- A raised seat that joins a zinc anode to a submarine's painted steel hull, mechanically and electrically.
- Below: the outside of the S355 hull, a cylinder of 500 mm radius.
- Above: a zinc disc 80 mm across, weighing 600 g, with a 9 mm centre hole. An M8 × 16 screw holds it, with 8 mm of zinc under its head.
- The hull plate must not be drilled.
- The spent anode is changed with a hex key.
- Always in sea water.
- 24 a year.

The hull can't be drilled, so the whole thread has to lie in the seat. The screw reaches 8 mm into it. I tap M8 for 11 mm and drill to about 15 mm. A height of 20 mm leaves 5 mm of solid steel under the hole.

The pad is a plain slice of 40 mm round bar in S355, which welds to the hull without a change of metal. Its base stays flat: on a 500 mm radius the gap at the rim is only 20² / (2 × 500) = 0.4 mm, which the weld closes, so shaping it to the curve would gain nothing. Sawing, drilling and tapping are the only machining. The sides are painted with the hull, but the top face is masked, because paint would cut the zinc off from the steel that it protects.

The model, in FreeCAD:

```python
"""Anode pad."""

import FreeCAD as App
import Part
from FreeCAD import Vector

PAD_D = 40
PAD_H = 20
PITCH = {3: 0.5, 4: 0.7, 5: 0.8, 6: 1, 8: 1.25, 10: 1.5, 12: 1.75, 24: 3}


def tapped(spot, d, depth):
    """A blind thread's core hole goes three pitches deeper."""
    pitch = PITCH[d]
    sizes = [(round(d - pitch + 0.001, 1), depth + 3 * pitch), (d, depth)]
    top = spot + Vector(0, 0, 1)
    return [Part.makeCylinder(d / 2, depth + 1, top, Vector(0, 0, -1)) for d, depth in sizes]


def drill(part, holes):
    """Cuts holes in the part that is being built."""
    for hole in holes:
        part = part.cut(hole)
    return part


PAD_HOLES = tapped(Vector(0, 0, PAD_H), 8, 11)

part = Part.makeCylinder(PAD_D / 2, PAD_H)
part = drill(part, PAD_HOLES)

result = part.removeSplitter()
Part.show(result)
```
